A small robot's forearm has a flat open face on each side, and each needs a cover over its belt drive or moving cables; one design must fit both, 600 a year, in dry indoor air with no load but knocks. The face's outline is a 42 mm radius about the datum and a 37 mm radius about a point 115 mm along, joined by tangents, with M3 threads 7 mm deep at (−36, 0) and (86, ±32.3). Pulleys with 22.3 mm flanges stand 14 mm above the face at (2.5, 0) and (115, 0). Round (115, 0) a 68 mm screwed flange stands up to 4.5 mm above the face, and its screw heads reach 7.5 mm up and 33.5 mm out from its centre. The whole forearm, whose faces lie 55 mm each side of its roll axis, must turn inside a 180 mm round opening.

The cover must clear 14 mm of pulley yet stay low enough to turn in the opening. I make it 17 mm high with a 2.2 mm top, which leaves 0.8 mm over the pulleys. The side wall clears the 68 mm flange and its screw heads by 0.6 mm. Rounding the shoulder keeps the swept radius near 79 mm, against 90 allowed.

At 600 a year a simple two-part mould pays, and PC-ABS takes knocks and paint. The sides lean inward all the way up, so the part leaves the tool without slides, and the wall stays close to 2.2 mm.

Three posts run from the top down to the face, so the screws clamp solid plastic and do not bend the shell. Each has a 6 mm well for the screw head with a 4 mm floor. The outline and screws are symmetrical about the long axis, so the same cover turns over to fit the other side.

CAD program (FreeCAD, mm):

```python
"""Fork cover. The brief's datum is at x = 180, z = 0, and its second coordinate runs along z.
The forearm's face is y = 0, and the cover rises toward +y."""

from math import asin, cos, radians, sin, tan
import FreeCAD as App
import Part
from FreeCAD import Vector

FOREARM = 295
DRAFT = 1.1  # degrees, on the screw posts, wells and holes
SLOPE = tan(radians(DRAFT))
CLEAR = {3: 3.4, 4: 4.5, 5: 5.5, 6: 6.6, 8: 9, 10: 11}

POD_X = 180
POD_R = 42
PRONG_R = 37
POD_CROWN = [(0, 0), (4, 0.2), (8, 0.7), (12, 2.2), (14.7, 5), (16, 9), (16.7, 14), (17, 20)]
POD_ROOM = [(-1, 2.15), (4, 2.4), (8, 2.95), (11, 4.2), (12.7, 6.2), (13.8, 9.5), (14.5, 14.2), (14.8, 20)]
POD_BOLTS, POD_SEAT = [(144, 0), (266, 32.3), (266, -32.3)], 4


def fork_outline(y, inset=0):
    """A fork prong from the side: two round ends joined by tangents."""
    lean = asin((POD_R - PRONG_R) / (FOREARM - POD_X))
    back, front = POD_R - inset, PRONG_R - inset
    ax, az = POD_X + back * sin(lean), back * cos(lean)
    bx, bz = FOREARM + front * sin(lean), front * cos(lean)
    a, a_low = Vector(ax, y, az), Vector(ax, y, -az)
    b, b_low = Vector(bx, y, bz), Vector(bx, y, -bz)
    return Part.Wire([
        Part.Arc(a, Vector(POD_X - back, y, 0), a_low).toShape(),
        Part.LineSegment(a_low, b_low).toShape(),
        Part.Arc(b_low, Vector(FOREARM + front, y, 0), b).toShape(),
        Part.LineSegment(b, a).toShape(),
    ])


def crowned(outline, y, rows):
    """A domed cover over a side outline; rows are (height, inset)."""
    curve = Part.BSplineCurve()
    curve.interpolate([Vector(height, inset, 0) for height, inset in rows])
    sections = [outline(y + p.x, p.y) for p in curve.discretize(Number=16)]
    return Part.makeLoft(sections, True, False, False, 8)


def screw_well(x, z, floor, high):
    """A drafted well for an M3 screw's head, and the hole through its floor."""
    up = Vector(0, 1, 0)
    well = Part.makeCone(3, 3 + high * SLOPE, high, Vector(x, floor, z), up)
    hole = Part.makeCone(CLEAR[3] / 2, CLEAR[3] / 2 + floor * SLOPE, floor, Vector(x, 0, z), up)
    return well.fuse(hole)


def fork_cover_room():
    top = POD_CROWN[-1][0]
    high = top + 2
    posts = [Part.makeCone(9.6 / 2, 9.6 / 2 - high * SLOPE, high, Vector(x, top, z), Vector(0, -1, 0))
             for x, z in POD_BOLTS]
    return crowned(fork_outline, 0, POD_ROOM).cut(posts)


def fork_cover_pins():
    return [screw_well(x, z, POD_SEAT, 15) for x, z in POD_BOLTS]


cover = crowned(fork_outline, 0, POD_CROWN)
cover = cover.cut(fork_cover_room())
cover = cover.cut(fork_cover_pins())

result = cover.removeSplitter()
Part.show(result)
```
